- Carries one side of a portable hydraulic busbar bender on a flat bench, and shows the bend angle without a loose gauge.
- Datum: x outward from the lower strap's outer face, y from the strap's cylinder end, z up from the bench.
- Strap: y 0 to 242, z 20 to 55 mm. The widest bar stands on its top edge and sweeps over the foot.
- M10 frame bolt at y 39, z 37.5, with a 22 mm washer and a nut tightened from outside. Another bolt's washer reaches y 24.
- Pivot pin, 15.85 mm with a 20 mm head outside, at y 212, z 37.5. The strap's 16 mm hole takes its load.
- A loose 6 mm dowel in the strap at y 175, z 37.5 must stay in.
- Bar bends round an upright nose of 8 mm radius, centred at x -22.2, y 175. Each leg folds toward +y, 45 degrees for a right angle.
- Load: 290 N, from 19.2 kg of tool and 10 kg of bar tipped onto this foot.
- Dust and copper chips; 3,000 a year.

The foot must stand, trap a dowel and act as a protractor. One 2 mm sheet of stainless 304, laser cut, engraved and bent to a channel, does all three, and needs no paint, which could fill the 0.2 mm wide lines.

- **Height:** the top is at 54 mm, 1 mm below bar standing on the strap.
- **Width:** the flanges reach out 46 mm. With 290 N along the lower one's edge, the bend sees 290 x 45 / (215 x 2² / 6) = 91 MPa.
- **Open side:** it faces outward, so a socket reaches the nut.
- **Length:** it starts at y 27, 3 mm clear of the other bolt's washer.
- **Holes:** the 16.2 mm pin hole is wider than the strap's, which leaves the pin's load to the strap. The 12.5 mm bolt hole lets the foot settle on the bench before tightening. The plain web between them shuts in the dowel.
- **Lines:** six, from 0 to 60 degrees, lie tangent to the nose, as a leg's inner face does. They start at least 6 mm out, beyond the bend.

The part in build123d (millimetres):

```python
"""Far foot. Here y = 0 is the foot's own end, which lies at y 27 on the strap; x and z are the brief's."""

from math import cos, radians, sin
from build123d import *

AXIS_Z, OPENING = 135, 160
STRAP_L, STRAP_H, STRAP_T = 242, 35, 12
STRAP_OFF = (OPENING + STRAP_H) / 2
LOW_Z = AXIS_Z - STRAP_OFF
TONGUE = 20.4
FRAME_X = TONGUE / 2 + STRAP_T
BOLT_YS = (13, 39)
PIN_Y = 212
POST_NOSE = 45
NOSE_R = 8
MARK_W, MARK_DEPTH = 0.2, 0.3
FOOT_Y, FOOT_H, FOOT_W, FOOT_T, FOOT_R = 27, 54, 46, 2, 2
FOOT_L, FOOT_HOLES = STRAP_L - FOOT_Y, ((BOLT_YS[1], 12.5), (PIN_Y, 16.2))
DIAL_Y, DIAL_ANGLES, DIAL_FROM, DIAL_TO = PIN_Y - POST_NOSE + NOSE_R, (0, 10, 20, 30, 45, 60), 40, 72


def dial_lines():
    """Ends of the angle lines, as (x, y) on the foot. Each is tangent to the post's nose, like the inner face of a bar's leg."""
    lines = []
    for angle in map(radians, DIAL_ANGLES):
        x, y = NOSE_R * sin(angle) - FRAME_X, DIAL_Y - NOSE_R * cos(angle) - FOOT_Y
        ends = max(DIAL_FROM, (6 - x) / cos(angle)), min(DIAL_TO, (FOOT_W - 2 - x) / cos(angle))
        lines.append([(x + r * cos(angle), y + r * sin(angle)) for r in ends])
    return lines


hand = 1

with BuildPart() as foot:
    with BuildSketch(Plane.XZ):
        RectangleRounded(2 * FOOT_W, FOOT_H, FOOT_R + FOOT_T, align=(Align.MIN, Align.MIN))
        offset(amount=-FOOT_T, mode=Mode.SUBTRACT)
        split(bisect_by=Plane.YZ.offset(FOOT_W), keep=Keep.BOTTOM)
    extrude(amount=-FOOT_L)
    for y, d in FOOT_HOLES:
        with Locations(Plane.YZ * Pos(y - FOOT_Y, LOW_Z)):
            Hole(d / 2)
    with BuildSketch(Plane.XY.offset(FOOT_H)):
        with BuildLine():
            for ends in dial_lines():
                Line(ends)
        trace(line_width=MARK_W)
    extrude(amount=MARK_DEPTH, dir=(0, 0, -1), mode=Mode.SUBTRACT)
    if hand < 0:
        mirror(about=Plane.YZ, mode=Mode.REPLACE)

result = foot.part
```
